- Insulates the wires in one slot of a small stator from the steel core.
- Slot: 40 mm long and 6 mm deep, 4.2 mm wide at the mouth end and 7.4 mm at the floor, with 0.8 mm corner radii. Its mouth is 1.8 mm wide.
- It must leave room for 60 wires of 0.53 mm, which go in through the mouth, and for a 0.5 mm wedge pushed in afterwards to close it.
- The wires bend round the core's sharp end faces.
- Test voltage 2 kV to the core. Thermistors trip at 130 C. Everything is varnished together.
- 12 in each motor, 3,600 a year.

The film has to be thick enough for 2 kV and still leave room for copper. At 0.2 mm the test puts 10 kV/mm across it, which polyester film stands. The lined slot keeps about 30 mm², and the wires' 13.2 mm² of copper fills some 45% of that.

The liner is 43 mm long, so it stands 1.5 mm out of the core at each end. There it guards the wires where they bend over the edge, and lengthens the path to the steel.

One flat piece goes right round the slot, and its two edges form lips at the mouth. They stay open while the wires go in. Then they fold shut over them with a 0.2 mm gap, and the wedge holds them. The blank is laser-cut and creased hot, so it keeps the slot's shape without a cutting die.

The part in CadQuery (millimetres):

```python
"""Slot liner. Its lips are folded shut over the wires."""

from math import cos, radians, tan
import cadquery as cq

STACK_L = 40
SLOTS = 12
SLOT_IN = 12.3
SLOT_OUT = 18.3
SLOT_R = 0.8
TOOTH_W = 2.3
LINER_T, LINER_CUFF, LINER_SLIT = 0.2, 1.5, 0.2


def slot_half_width(radius):
    half = radians(180 / SLOTS)
    return radius * tan(half) - TOOTH_W / 2 / cos(half)


# A stator slot on the x axis, between parallel teeth.
near, far = slot_half_width(SLOT_IN), slot_half_width(SLOT_OUT)

liner = (
    cq.Workplane("XY")
    .workplane(offset=-(STACK_L / 2 + LINER_CUFF))
    .polyline([(SLOT_IN, -near), (SLOT_OUT, -far), (SLOT_OUT, far), (SLOT_IN, near)])
    .close()
    .extrude(STACK_L + 2 * LINER_CUFF)
    .edges("|Z")
    .fillet(SLOT_R)
    .faces("|Z")
    .shell(-LINER_T)
    .cut(cq.Workplane("XY", origin=(SLOT_IN, 0, 0)).box(1, LINER_SLIT, 2 * STACK_L))
)

result = liner
```
